Needed: the swinging arm that presses a roller against solder wire of 0.6 to 1.2 mm. 300 a year.

Datum: pivot axis, y upward, x away from the wire; mm.

- Pivot: shoulder screw, 5 diameter and 6 long, on the feeder's floor. The arm swings freely under its head.
- Roller axle: M4 thread at y = -23. The roller starts 6 above the floor.
- Spring: 4 outside diameter, pushing toward the wire at y = -47, 3 above the floor. Its end sits at x = 3 and must not slip off.
- Stop: a fixed 3 mm pin at x = 1, y = -33. It must hold the roller at x = 0 without wire, and let it open by at least 0.9 for the thickest wire.
- Spring force up to 16 N.
- A wall lies 6 above the pivot.

With the spring at 47 mm and the roller at 23 mm, 16 N becomes 16 x 47 / 23 = 33 N on the wire. A flat bar carries that easily: at the axle hole the bending moment is 16 x 24 = 384 N mm on 91 mm³, about 4 MPa. Aluminium 6061-T6 is enough, milled from bar and anodised.

The arm is 10 mm wide and 57 mm long, and its upper end keeps 1 mm from the wall. Its thickness is 5.85 mm, so it has 0.15 mm of play on the 6 mm shoulder. The pivot hole is reamed, since any slack there shows up at the roller.

The stop needs no extra feature outside the arm. The pin stands in a 5 mm hole, which gives 2 mm of play at y = -33, or 1.4 mm at the roller. The hole's one side sets the rest position, the other limits the opening.

The spring sits 2 mm deep in a 4.2 mm pocket in the arm's edge.

The model, in CadQuery:

```python
"""Pressure lever. It hangs along -y from its pivot."""

import cadquery as cq

ROLLER_Z = 66
PIVOT_L = 6
END_PLAY = 0.15
LEVER_Z = 89
LEVER_W = 10
LEVER_T = PIVOT_L - END_PLAY
LEVER_STOP_Z = 56
KNOB_Z = 42
LEVER_SPRING = (4, 0.6, 11, 13.5, 9)  # outside, wire, fitted and free length, active coils

LEVER_END = KNOB_Z - LEVER_Z - 5

spring_seat = (
    cq.Workplane("YZ", origin=(LEVER_W / 2 - 2, KNOB_Z - LEVER_Z, LEVER_T / 2))
    .circle((LEVER_SPRING[0] + 0.2) / 2)
    .extrude(2)
)

result = (
    cq.Workplane("XY", origin=(0, LEVER_END, 0))
    .box(LEVER_W, LEVER_W / 2 - LEVER_END, LEVER_T, centered=(True, False, False))
    .edges("|Z")
    .fillet(2)
    .faces(">Z")
    .workplane(origin=(0, 0, 0))
    .pushPoints([(0, 0), (0, LEVER_STOP_Z - LEVER_Z)])  # the stop pin plays in the second hole
    .hole(5)
    .faces(">Z")
    .workplane(origin=(0, 0, 0))
    .pushPoints([(0, ROLLER_Z - LEVER_Z)])
    .hole(4)
    .cut(spring_seat)
)
```
